Each flank of the robot needs a middle panel that also holds a sideways-looking camera: ten a year, in sun and rain. Take x outward from the robot's middle, y along it from the centre, z from the ground.

- Posts, 20 mm square, stand at x = 199.5, y = ±112. Their facing sides have 6.2 mm slots, with lips 1.8 mm thick. Crossbars are screwed onto their tops at z = 360 afterwards, and must seat on the posts alone.
- A rail below has its top at z = 210. M3 nuts slide in its slot at x = 199.5.
- The neighbouring panels' outer faces are at x = 211.5, and the roof's seal comes down to z = 378.
- The camera's holder is centred at z = 344. It seats 7 mm behind the outer face and takes 2.9 × 9.5 mm tapping screws, driven from outside, 25 mm above and below its centre.
- A clear pane, 33 × 32 × 1 mm, closes the window flush.

The panel goes in from above.

Going in from above suits the posts' slots, so the panel slides down them and needs few screws. Ribs at both ends carry tongues 5.6 mm thick, which leaves 0.3 mm each side in the slot. They enter 2.7 mm, past the slot's lips. The tongues stop at z = 359, so the crossbars rest on the posts and never on plastic.

Two feet at y = ±60 stand on the rail, each with one M3 screw into a sliding nut. These keep the panel from lifting.

Tongues, feet and camera seat in one piece suit printing at ten a year, so it is PA12, with a 4 mm face 202.4 mm long.

That length is set by the sun. The posts stand 204 mm apart, which leaves 1.6 mm. Painted black, the panel can warm from 20 to 70 °C, and PA12 grows about 0.077 mm per metre and kelvin more than the aluminium frame: 0.2024 × 0.077 × 50 = 0.8 mm. With a gap of only 0.3 mm at each end, 0.6 mm in all, it would jam between the posts and bow. So face and ribs stop 0.8 mm short of each post, and only the tongues reach past.

The window is 29 × 28 mm, with a 1 mm deep rebate that laps the pane by 2 mm. Above and below it, 10 mm bosses reach back to the holder's seat at 7 mm. Their screw heads are sunk 4 mm, and 3 mm of plastic remains under them.

CAD program (CadQuery, mm):

```python
"""Camera panel."""

import cadquery as cq

WAIST_Z = 190
PROFILE = 20
SLOT_W = 6.2
SIDE_X, SHEET_T, BAND_Z, ROOF_Z = 211.5, 2, WAIST_Z + PROFILE, 380
POST_X, POST_YS = SIDE_X - SHEET_T - PROFILE / 2, (-265, -112, 112, 265)
POST_L = ROOF_Z - PROFILE - BAND_Z
RIM_Z = ROOF_Z - 2
WALL = 3
FLANGE_T = 4
SEAM = 0.3
PANEL_T = 4
TONGUE_ROOM = 1  # over the camera panels' tongues, so that the crossbars seat on the posts alone
PANEL_ROOM = 0.8  # from face and ribs to each post, since PA12 outgrows the aluminium frame in the sun
SIDE_SEAM = POST_YS[2] - PROFILE / 2
PANEL_FOOT_Y = 60
WINDOW_Z, WINDOW_H, EAR_Y = 344, 28, 25
SIDE_WINDOW_W = 29
CAMERA_SINK = 7
PANE_T, PANE_LAP = 1, 2  # clear panes, flush in the cameras' windows
CLEAR = {3: 3.4, 4: 4.5, 5: 5.5, 6: 6.6, 8: 9}  # clearance holes

SIDE_CAMERA_ON = cq.Workplane("YZ", origin=(SIDE_X, 0, WINDOW_Z))
EARS = [(0, -EAR_Y), (0, EAR_Y)]
TONGUE = (POST_X - SLOT_W / 2 + SEAM, POST_X + SLOT_W / 2 - SEAM)

half, inside, tip = SIDE_SEAM - PANEL_ROOM, SIDE_X - PANEL_T, SIDE_SEAM - SEAM + WALL

panel = (
    cq.Workplane("XZ")
    .polyline([(inside, BAND_Z), (SIDE_X - 1.5, BAND_Z), (SIDE_X, BAND_Z + 7), (SIDE_X, RIM_Z), (inside, RIM_Z)])
    .close()
    .extrude(half, both=True)
)

# ribs whose tongues slide down the posts' slots, and feet on the rail
rib = (
    cq.Workplane("XY", origin=(0, 0, BAND_Z))
    .polyline([
        (TONGUE[0], half - WALL),
        (inside, half - WALL),
        (inside, half),
        (TONGUE[1], half),
        (TONGUE[1], tip),
        (TONGUE[0], tip),
    ])
    .close()
    .extrude(POST_L - TONGUE_ROOM)
)
foot = (
    cq.Workplane("XY", origin=(0, 0, BAND_Z))
    .moveTo((POST_X - 6 + inside) / 2, PANEL_FOOT_Y)
    .rect(inside - POST_X + 6, 16)
    .moveTo(POST_X, PANEL_FOOT_Y)
    .circle(CLEAR[3] / 2)
    .extrude(FLANGE_T)
)
for piece in (rib, foot):
    panel = panel.union(piece).union(piece.mirror("XZ"))

window = SIDE_CAMERA_ON.rect(SIDE_WINDOW_W, WINDOW_H).extrude(-PANEL_T)
pane_rebate = SIDE_CAMERA_ON.rect(
    SIDE_WINDOW_W + 2 * (PANE_LAP + SEAM), WINDOW_H + 2 * (PANE_LAP + SEAM)
).extrude(-PANE_T)
ears = (
    cq.Workplane("YZ", origin=(inside, 0, WINDOW_Z))
    .pushPoints(EARS)
    .circle(5)
    .extrude(PANEL_T - CAMERA_SINK)
)

result = (
    panel.cut(window)
    .cut(pane_rebate)
    .union(ears)
    .copyWorkplane(SIDE_CAMERA_ON)
    .pushPoints(EARS)
    .cboreHole(CLEAR[3], 6, CAMERA_SINK - WALL, CAMERA_SINK)
)
```
